In a hand-cranked die cutting press this idle roller presses a tooling stack, up to 700 mm wide, against a driven roller below. It turns in two 6005 bearings (25 × 47 × 12 mm), whose inner faces lie 381 mm either side of the middle, in blocks that start at 378 mm. The cutting force reaches 4 kN anywhere across the width; with all of it at mid-span the roller may bend 0.4 mm at most, and it may weigh no more than 20 kg. The workshop is dry, and we need 150 a year.

Stiffness and mass leave a narrow choice. Over 774 mm between bearing centres, a solid 60 mm bar bends 0.29 mm under 4 kN. At 55 mm it would bend 0.41 mm and fail; at 70 mm it would weigh over 22 kg. So the barrel is 60 mm, and the roller weighs 16.7 kg.

It is turned from C45 in one piece and zinc plated, with centre holes in both ends for the lathe. Bending stress at mid-span is 774 N·m over 21,200 mm³, or 36 MPa.

The barrel is 740 mm long, 20 mm past the stack's widest place at each side. A 31 mm neck then runs to 381 mm, clears the block's face and forms the bearing's shoulder. The journals are 25 mm to k6 and 12 mm long, the bearing's own width, with a 0.5 mm chamfer to start it.

The part in CadQuery (millimetres):

```python
"""Upper roller."""

from math import radians, tan
import cadquery as cq

SPAN = 764
POST_IN = SPAN / 2
ROLLER_D = 60
ROLLER_L = 740
BEARING = (25, 47, 12)  # 6005
JOURNAL_D, NECK_D = 25.01, 31  # k6 in the bearing
CENTRE = 4
CHEEK_OUT = 4
UP_SEAT = 15
UP_IN = POST_IN - CHEEK_OUT
UP_BEARING_X = UP_IN + UP_SEAT - BEARING[2]


def roller_end(seat_x):
    """One end of a roller as (x, radius), from the centre hole to the barrel."""
    barrel, end = ROLLER_L / 2, seat_x + BEARING[2]
    return [
        (end - CENTRE, 0),
        (end, CENTRE * tan(radians(30))),
        (end, JOURNAL_D / 2 - 0.5),
        (end - 0.5, JOURNAL_D / 2),
        (seat_x, JOURNAL_D / 2),
        (seat_x, NECK_D / 2),
        (barrel, NECK_D / 2),
        (barrel, ROLLER_D / 2 - 1),
        (barrel - 1, ROLLER_D / 2),
    ]


def roller(left, right):
    return (
        cq.Workplane("XY")
        .polyline(right + [(-x, r) for x, r in left[::-1]])
        .close()
        .revolve(360, (0, 0, 0), (1, 0, 0))
    )


UPPER_END = roller_end(UP_BEARING_X)

result = roller(UPPER_END, UPPER_END)
```
